The rod joins a pneumatic piston to the crosshead that works a gripper's fingers. Datum: the top of the piston stack, z up, with the piston fully down.

- Below the datum: a stack 12 mm thick with a 7 mm bore, then an M6 locknut 6 mm high, tightened to 2.8 N·m. Free depth 20.8 mm.
- An O-ring 7 × 1.5 in the stack, 3 to 5 mm down, must seal on the rod.
- Above: a rod seal for 10 mm at z = 28.2 to 31.6, then a 10 mm bronze bush.
- The crosshead's underside is at z = 44.4. It is 8 mm thick, with an M5 thread right through and an 8.2 mm wide seat.
- Stroke 22.7 mm upward; pull up to 289 N, push up to 344 N.
- Both threads must be tightened with ordinary spanners.
- Greased, filtered air, -10 to 60 °C. 6,000 are needed each year.

A sliding seal and a bronze bush want a smooth surface that resists rust. Bar of 420 stainless, bought quenched and tempered, is turned, threaded and ground, with no heat treatment afterwards.

The main diameter is 9.95 mm. A 6.97 mm spigot goes through the stack, and the step between them takes the locknut's 2.3 kN on about 27 mm², or 88 MPa. Tapers of 15° on rod and spigot lead them through their seals.

Both threads have reliefs, so that crosshead and locknut seat fully. The smallest neck, 3.8 mm, carries the 289 N pull at 25 MPa on top of its preload.

Two flats, 9 mm across and 6 mm long, take a spanner just under the crosshead. With the piston down they end 6.8 mm above the seal, so they never cut it.

The part in CadQuery (millimetres):

```python
"""Piston rod."""

import math
import cadquery as cq

PIVOT_Z = 86
ROLLER_DROP = 11.6  # rollers below the pivots with the fingers shut
ROLLER_Z = PIVOT_Z - ROLLER_DROP
CROSS_H = 8
CROSS_WEB = 8.2
CROSS_THREAD = 5  # M5
RECESS_DEEP = 1.5
CLIP_T = 1.2
CAP_Z = RECESS_DEEP + CLIP_T
CAP_H = 7.3
PISTON_Z = CAP_Z + CAP_H
PISTON_H = 13
ROD_RING_ID = 7
RETAINER_Z = PISTON_Z + PISTON_H
RETAINER_T = 3
BUMPER_Z = RETAINER_Z + RETAINER_T
BUSH_ID = 10
ROD_D = BUSH_ID - 0.05
ROD_L = ROLLER_Z - CROSS_H / 2 - BUMPER_Z
SPIGOT_HOLE, SPIGOT_L = ROD_RING_ID, 10  # the shoulder bears on 27 mm2 of brass: 88 MPa under the locknut's 2.3 kN
SPIGOT_D = SPIGOT_HOLE - 0.03
TAIL_THREAD = 6
TAIL_NECK_D, TIP_NECK_D, ROD_NECK_L = 4.6, 3.8, 2  # thread reliefs
ROD_TIP_L, ROD_TAIL_L, ROD_POINT = 7.6, 9.6, 0.7
ROD_RAMP, ROD_RAMP_ANGLE = 1, 15  # leads the rod and its spigot through their seals
ROD_FLATS, ROD_FLATS_L = 9, 6  # for a spanner, while crosshead and locknut are tightened; they never reach the seal


def tan(degrees):
    return math.tan(math.radians(degrees))


def half_section(*corners):
    """Half of a round piece, from its (diameter, z) corners."""
    return cq.Workplane("XZ").polyline([(d / 2, z) for d, z in corners]).close()


ramp = 2 * ROD_RAMP * tan(ROD_RAMP_ANGLE)
tail, tip = -SPIGOT_L - ROD_TAIL_L, ROD_L + ROD_TIP_L
rod = half_section(
    (0, tail), (TAIL_THREAD - 2 * ROD_POINT, tail), (TAIL_THREAD, tail + ROD_POINT),
    (TAIL_THREAD, -SPIGOT_L - ROD_NECK_L), (TAIL_NECK_D, -SPIGOT_L - ROD_NECK_L), (TAIL_NECK_D, -SPIGOT_L),
    (SPIGOT_D - ramp, -SPIGOT_L), (SPIGOT_D, ROD_RAMP - SPIGOT_L), (SPIGOT_D, 0),
    (ROD_D - ramp, 0), (ROD_D, ROD_RAMP), (ROD_D, ROD_L - (ROD_D - CROSS_WEB) / 2), (CROSS_WEB, ROD_L),
    (TIP_NECK_D, ROD_L), (TIP_NECK_D, ROD_L + ROD_NECK_L), (CROSS_THREAD, ROD_L + ROD_NECK_L),
    (CROSS_THREAD, tip - ROD_POINT), (CROSS_THREAD - 2 * ROD_POINT, tip), (0, tip),
).revolve(360, (0, 0, 0), (0, 1, 0))
flats = (
    cq.Workplane("XY", origin=(0, 0, ROD_L))
    .rarray(1, ROD_FLATS + ROD_D, 1, 2)
    .rect(ROD_D, ROD_D)
    .extrude(-ROD_FLATS_L)
)

result = rod.cut(flats)
```
